- This part hangs a small camera from the underside of a robot's deck and aims it through a window.
- Datum: the deck's underside, midway between two 4.5 mm holes that stand 19 mm apart across the robot.
- Camera seat: its centre is 4.9 mm ahead of the datum and 22.5 mm below it. The optical axis points forward and 15 degrees up.
- Camera: 8 g; body 21 mm square and 6 mm deep behind the seat; lens 17 mm across, reaching 11 mm forward. Two M2 threads lie at opposite corners of a 16 mm square.
- Room: a wall starts 8 mm ahead of the datum. A 25 mm square opening, corner radius 7, runs through it along the optical axis.
- Load: landings of about 110 g, so 9 N from the camera.
- Inside a sealed hull; 200 needed a year.

A level bar under the deck and a plate leaning at 15 degrees give the shape. Printed in PA12 powder, they come out as one piece with no tool and no bending to set the angle.

The bar is 10 x 29 x 8 mm. Two holes in its top are for M4 threaded inserts, so the screws come down through the deck. They are 5.6 mm across, with 2.2 mm of wall around them, to suit the usual M4 insert set in hot; 5 mm would leave 2.5 mm of wall, but is 0.6 mm too tight. If the insert's maker gives another size, INSERT_D takes it.

The plate is 22 mm wide and 2 mm thick. Its lower end fits into the 25 mm opening. The camera sits behind it with the lens through a 17.5 mm hole, held by two M2 screws on a diagonal.

The weakest place is the pair of strips beside the lens hole, 4.5 mm wide together. The lower screw's half of the load gives 4.5 N x 8 mm / 3 mm³ = 12 MPa, well within what PA12 bears.

The model, in build123d:

```python
"""Camera cradle. Hangs from the deck at its origin, and holds the camera square to its window."""

import math
from build123d import *

CLEAR = {2: 2.4, 2.5: 2.9, 3: 3.4, 4: 4.5}  # clearance holes, ISO 273
HULL_X = 113
DECK_Z, BELLY_T = 22.5, 5
SEAM_Z = BELLY_T - DECK_Z
DECK_T = 2
CEILING = DECK_Z - DECK_T
RECESS_FOOT = 2
TILT = 15
CAMERA_Z = 1.5
RECESS_X = HULL_X - RECESS_FOOT - (CAMERA_Z - SEAM_Z) * math.tan(math.radians(TILT))
CRADLE_X, CRADLE_SCREW_Y = 88, 9.5
CAMERA_SEAT = 13.5
CAMERA_SCREWS = 16
OBJECTIVE_D = 17
CRADLE_BAR, CRADLE_PLATE, CRADLE_T, INSERT_D = (10, 29, 8), 22, 2, 5.6


def polar(r, angle):
    return r * math.cos(math.radians(angle)), r * math.sin(math.radians(angle))


def circle_of(d, count, start=0):
    return [polar(d / 2, start + 360 * k / count) for k in range(count)]


def recess(end, depth=0):
    """On the optical axis, depth behind the hull's leaning outer face, counted from the robot's middle at axle height: z looks out, y up."""
    ahead, up = polar(1, TILT)
    return Plane((end * RECESS_X, 0, CAMERA_Z), x_dir=(0, end, 0), z_dir=(end * ahead, 0, up)).location * Pos(0, 0, -depth)


DOWN = (Align.CENTER, Align.CENTER, Align.MAX)

seat = Pos(-CRADLE_X, 0, -CEILING) * recess(1, CAMERA_SEAT)
with BuildPart() as cradle:
    Box(*CRADLE_BAR, align=DOWN)
    with BuildSketch(Plane(seat)):
        with Locations((0, CRADLE_BAR[2] / 2)):
            RectangleRounded(CRADLE_PLATE, CRADLE_PLATE + CRADLE_BAR[2], 4)
        Circle(OBJECTIVE_D / 2 + 0.25, mode=Mode.SUBTRACT)
        with Locations(*circle_of(CAMERA_SCREWS * math.sqrt(2), 2, 45)):
            Circle(CLEAR[2] / 2, mode=Mode.SUBTRACT)
    extrude(amount=CRADLE_T)
    with GridLocations(0, 2 * CRADLE_SCREW_Y, 1, 2):
        Hole(INSERT_D / 2, CRADLE_BAR[2] - 1)

result = cradle.part
```
